- Joins a ball nut to a lift's carriage plate and to the arm of a 1.5 kg scanning head.
- Datum: the ball screw's axis, at the block's mid-height; x points toward the head.
- Ball nut: body 28 mm, entering from below; flange 48 mm, with four M5 screws on a 38 mm circle at 45 degrees.
- Carriage plate: a flat face at x −25.06, 60 mm wide, with M5 screws at y ±25, z ±6. Between it and the block lies a shim, 23 mm high and 0.91 mm thick as drawn, which is peeled at assembly until the nut stands on the screw's line.
- Arm: a flat plate against a face at y +30, with M4 screws at x −4 and 17, z ±6.
- A fixed guard stands at x 25.
- The lift stops when the head meets 100 N, up or down, at x 190, y −56.
- Moves at 100 mm/s over 810 mm, indoors.
- 40 a year.

Three faces and a bore have to stand square to each other, and only 40 are needed, so this is a milled block of 6061 aluminium, tumbled and anodised.

It measures 47.15 x 60 x 25 mm. The front ends at x 23, which leaves 2 mm to the guard. The bore is 28.2 mm, 0.1 mm clear all round, with 0.5 mm lead-ins, so the nut's flange seats flat and its screws fix it.

The nut takes the thrust, so a 100 N stop at the head puts 19 N m on the back face. With the block prying about the shim's edge, each of the two screws furthest from that edge takes about 490 N, which M5 threads 11 mm deep carry easily. At the arm's face, the same stop loads the worst placed of the four M4 screws with about 400 N across it and, as the head's middle lies 86 mm to the side of that face, about 210 N along it.

The arm's threads are 10 mm deep and no deeper: their drill points end about 2 mm from the nut's screw holes, and much deeper ones would break into them.

CAD program (CadQuery, mm):

```python
"""Lower carrier."""

import math
import cadquery as cq

UP = (0, 0, 1)
DOWN = (0, 0, -1)
FRONT = (-1, 0, 0)
AWAY = (0, 1, 0)
SIDES = (-1, 1)
PITCH = {3: 0.5, 4: 0.7, 5: 0.8, 6: 1, 8: 1.25}
TAP_DRILL = {3: 2.5, 4: 3.3, 5: 4.2, 6: 5, 8: 6.8}
SLAB = 7.94
LEAD_IN = 0.5


def sin(degrees):
    return math.sin(math.radians(degrees))


def cos(degrees):
    return math.cos(math.radians(degrees))


def tan(degrees):
    return math.tan(math.radians(degrees))


def four(x, y):
    """The corners of a rectangle about the origin."""
    return [(a * x, b * y) for a in SIDES for b in SIDES]


def around(radius, angles):
    return [(radius * cos(a), radius * sin(a)) for a in angles]


def shifted(points, x, y):
    return [(x + u, y + v) for u, v in points]


PROFILE = 30
COLUMN_X = 55
SCREW_X = 131
BLOCK_TOP = 28
CARRIAGE_X = COLUMN_X + PROFILE / 2 + BLOCK_TOP
CARRIAGE_W = 60
CARRIER_SCREW_Y = 25
CARRIER_SCREW_Z = 6
NUT_CARRIER_H, NUT_CARRIER_R = 25, 3
SHIM_T = 0.91
NUT_CARRIER_BACK = CARRIAGE_X + SLAB + SHIM_T - SCREW_X
NUT_SCREWS = around(19, (45, 135, 225, 315))
NUT_SEAT = 28.2
LOWER_CARRIER_END = 23
ARM_TAPS = shifted(four(10.5, 6), 6.5, 0)  # x and z in the lower carrier's flank


def tapped(body, plane, points, size, depth):
    """Blind threads, drilled three pitches deeper."""
    r, drilled = TAP_DRILL[size] / 2, depth + 3 * PITCH[size]
    cutter = (
        cq.Workplane("XZ")
        .polyline([
            (0, 0),
            (size / 2, 0),
            (size / 2, -depth),
            (r, -depth),
            (r, -drilled),
            (0, -drilled - r / tan(59)),
        ])
        .close()
        .revolve(360, (0, 0, 0), (0, 1, 0))
        .val()
    )
    holes = cq.Workplane(plane).pushPoints(points).eachpoint(lambda loc: cutter.moved(loc), True)
    for hole in holes.vals():
        body = body.cut(cq.Workplane(obj=hole))
    return body


CARRIER_SCREWS = four(CARRIER_SCREW_Y, CARRIER_SCREW_Z)

# Sits on the ball nut's flange; the screw's axis is z, and its middle lies at z = 0.
carrier = (
    cq.Workplane("XY", origin=(NUT_CARRIER_BACK, 0, 0))
    .box(LOWER_CARRIER_END - NUT_CARRIER_BACK, CARRIAGE_W, NUT_CARRIER_H, centered=(False, True, True))
    .edges("|Z")
    .fillet(NUT_CARRIER_R - 2)
    .faces(">Z")
    .workplane(origin=(0, 0, 0))
    .hole(NUT_SEAT)
    .edges(cq.selectors.RadiusNthSelector(-1))
    .chamfer(LEAD_IN)
)

underside = cq.Plane(origin=(0, 0, -NUT_CARRIER_H / 2), xDir=(1, 0, 0), normal=DOWN)
back = cq.Plane(origin=(NUT_CARRIER_BACK, 0, 0), xDir=(0, 1, 0), normal=FRONT)
flank = cq.Plane(origin=(0, CARRIAGE_W / 2, 0), xDir=(1, 0, 0), normal=AWAY)

carrier = tapped(carrier, underside, NUT_SCREWS, 5, 12)
carrier = tapped(carrier, back, CARRIER_SCREWS, 5, 11)
carrier = tapped(carrier, flank, ARM_TAPS, 4, 10)

result = carrier
```
